- Sizes in mm; depth is counted back from the front face of the craft's nose, height from the lens axis.
- The part is the visible face round a drone's camera lens, and it positions the camera in the nose.
- Nose: a 1 mm wall with a straight window 18.6 x 11.6, corners 3, centred 0.4 above the axis. The space behind is 20.6 x 13.3. Two ribs, 3 wide and 2 high, run back at 10.85 to each side, 1.1 above the axis.
- Camera: lens barrel 5.4 across, from depth 0 to 2.7; base 8 x 8, from 2.7 to 5.4. A 6 mm ribbon leaves the base's lower edge at the back.
- The 108° view must stay clear.
- Foam pushes on the camera's back with about 2 N; that push alone holds the part in the nose.
- 50,000 a year.

All the shapes lie along the lens axis, so an ABS moulding without slides makes face, seat and camera pocket in one piece. The pocket's walls, the bore, the notches and the two bars have a draft of 0.5° a side, since straight ones would drag along the steel as the part leaves the mould. Pocket and bore thus widen toward the back by less than 0.05.

The front part fills the window at its back and tapers by 8° over 0.7 mm, so it centres itself. It ends 0.3 behind the nose's face. A flange 0.5 larger all round stops on the wall; its edges are notched for the two ribs. Taper and flange seat together only at nominal size: a front part moulded 0.05 larger than the window holds the flange 0.18 off the wall, and one 0.05 smaller has that much play. Neither harms the view.

The camera's base sits in a pocket 8.15 square and 2.5 deep. The base is 2.7 thick and stands out by 0.2, so the foam presses on the camera and not on the pocket's rim. The pocket's lower wall is notched for the ribbon.

The lens passes a 5.6 bore in a cone that ends level with it, at depth 0. Nothing stands ahead of the lens barrel. The oval recess round the cone, its flutes and two small bars are styling.

CAD program (build123d, mm):

```python
"""Bezel. The sculpted face round the lens, with the camera's pocket behind it.

Drawn in the craft's coordinates: it looks to -y, the nose's front face is at y = -43, and the lens axis is at x = 0, z = 15.3.
"""

from build123d import *

WALL = 1.0
DRAFT = 1.0
FINE_DRAFT = 0.5  # of pocket, bore, notches and bars
PLAY = 0.1
FRONT = -37.5
FULL_TOP = 3.7
NOSE = [(FRONT + 0.3, 13.35, 27.3, 5.75, FULL_TOP), (-39.3, 12.8, 26.1, 6.5, 3.8), (-41, 12.1, 24.8, 7.4, 4), (-42.3, 11.4, 23.7, 8.3, 4.3), (-43, 10.8, 22.9, 8.9, 4.6)]
NOSE_TIP = NOSE[-1][0]
WINDOW_W, WINDOW_H, WINDOW_R, WINDOW_Z = 18.6, 11.6, 3, 15.7
LUG_X = 10.85
LUG_W = 3
LUG_Z = 15.4
LUG_T = 2
LENS_Z = 15.3
LENS_D = 5.4
CAMERA_W, CAMERA_BASE = 8, 2.7
BEZEL_SET, BEZEL_LAP = 0.3, 0.5
RECESS_W, RECESS_H, RECESS_DEPTH = 12, 10, 1.2
FLUTE_X, FLUTE_Z, FLUTE_W = 6.6, 19.6, 2.4
CONE_D, CONE_END_D = 8.6, 7
RIBBON_W = 7.5
ON_FLOOR = (Align.CENTER, Align.CENTER, Align.MIN)


def facing(y, z=0):
    """A plane across the craft that looks forward."""
    return Plane((0, y, z), x_dir=(1, 0, 0), z_dir=(0, -1, 0))


face, ledge, back = NOSE_TIP + BEZEL_SET, NOSE_TIP + WALL, FRONT - PLAY - CAMERA_BASE
floor = face + RECESS_DEPTH
with BuildPart() as bezel:
    with BuildSketch(facing(ledge, WINDOW_Z)):
        RectangleRounded(WINDOW_W, WINDOW_H, WINDOW_R)
    extrude(amount=ledge - face, taper=8)  # it centres itself in the window
    with BuildSketch(facing(ledge, WINDOW_Z)):  # flange
        RectangleRounded(WINDOW_W + 2 * BEZEL_LAP, WINDOW_H + 2 * BEZEL_LAP, WINDOW_R + 1.2)
    extrude(amount=ledge - back, taper=DRAFT)
    with BuildSketch(facing(ledge, LUG_Z + LUG_T / 2)):  # the nose's ribs pass here
        with GridLocations(2 * LUG_X, 0, 2, 1):
            Rectangle(LUG_W + 3 * PLAY, LUG_T + 3 * PLAY)
    extrude(amount=ledge - back, taper=-FINE_DRAFT, mode=Mode.SUBTRACT)
    with BuildSketch(facing(face, LENS_Z + 0.3)):
        Ellipse(RECESS_W / 2, RECESS_H / 2)
    with BuildSketch(facing(floor, LENS_Z)):
        Ellipse(CONE_D / 2 + 0.6, CONE_D / 2 + 0.1)
    loft(ruled=True, mode=Mode.SUBTRACT)
    with BuildSketch(facing(face)):  # the recess opens toward the upper corners
        with BuildLine():
            Polyline((FLUTE_W, LENS_Z), (FLUTE_X + 1.2, FLUTE_Z + 0.2), (FLUTE_X, FLUTE_Z + 1.3), (0, FLUTE_Z + 1.3))
            mirror(about=Plane.YZ)
            Line((-FLUTE_W, LENS_Z), (FLUTE_W, LENS_Z))
        make_face()
    extrude(amount=-RECESS_DEPTH * 0.7, taper=30, mode=Mode.SUBTRACT)
    with Locations(facing(floor + 0.2, LENS_Z)):
        Cone(CONE_D / 2 + 0.1, CONE_END_D / 2, floor + 0.2 - NOSE_TIP, align=ON_FLOOR)
    with BuildSketch(facing(floor + 0.2, LENS_Z)):  # bars
        with GridLocations(RECESS_W - 2.6, 0, 2, 1):
            Rectangle(2.6, 1.4)
    extrude(amount=RECESS_DEPTH - 0.2, taper=FINE_DRAFT)
    with BuildSketch(facing(back, LENS_Z)):  # the pocket's walls
        Rectangle(CAMERA_W + 2.4 * WALL, CAMERA_W + 2.4 * WALL)
    extrude(amount=-(CAMERA_BASE - 0.2), taper=FINE_DRAFT)
    with BuildSketch(facing(back, LENS_Z)):  # the pocket, which widens toward the back
        Rectangle(CAMERA_W + 1.5 * PLAY, CAMERA_W + 1.5 * PLAY)
    extrude(amount=-(CAMERA_BASE - 0.2), taper=-FINE_DRAFT, mode=Mode.SUBTRACT)
    with BuildSketch(facing(FRONT - 1.2 * WALL, LENS_Z - CAMERA_W / 2)):  # the ribbon's way out of the pocket
        Rectangle(RIBBON_W, 4 * WALL)
    extrude(amount=-2.4 * WALL, taper=-FINE_DRAFT, mode=Mode.SUBTRACT)
    with BuildSketch(facing(NOSE_TIP, LENS_Z)):  # the bore, narrowest at the front
        Circle(LENS_D / 2 + PLAY)
    extrude(amount=NOSE_TIP - back, taper=-FINE_DRAFT, mode=Mode.SUBTRACT)

result = bezel.part
```
